A lifting frame for a palletizing robot hangs from two level beams, each a 40 x 60 mm box tube, 60 mm upright, with 1.5 mm walls and 3 mm outer corners. The last 50 mm of each beam rests on a cross tube, whose flat top ends 4 mm behind the beam's end. Every pick presses that end down with about 2 kN, 5 million times a year, and its two thin side walls should not carry this alone. Design the piece that closes the beam's end and spreads the load over the cross tube; 40 are needed a year, for indoor use in fibre dust.

The force has to reach the cross tube over the beam's full width instead of through two 1.5 mm edges. A flat S355 plate across the end does this and also closes the tube. It is 40 x 60 mm, like the beam, and laser-cut, since it has no bends or holes.

The thickness is 3 mm. That stands wholly on the 4 mm of flat behind the beam; a 5 mm plate would hang over the cross tube's rounded edge. The foot then measures 40 x 3 = 120 mm², and 2 kN gives 17 MPa. The lower corners stay square, so that the whole 40 mm bears. The upper two have a 3 mm radius and follow the beam's outline. The plate is welded to both tubes and coated with them.

CAD program (CadQuery, mm):

```python
"""Beam back. Spreads the load of the beam's rear end over the cross tube."""

import cadquery as cq

SHEET = 3
WALL = 1.5
BEAM_W = 40
BEAM_H = 60

result = (
    cq.Workplane("XY")
    .box(BEAM_W, BEAM_H, SHEET, centered=(True, False, False))
    .edges("|Z and >Y")
    .fillet(2 * WALL)
)
```
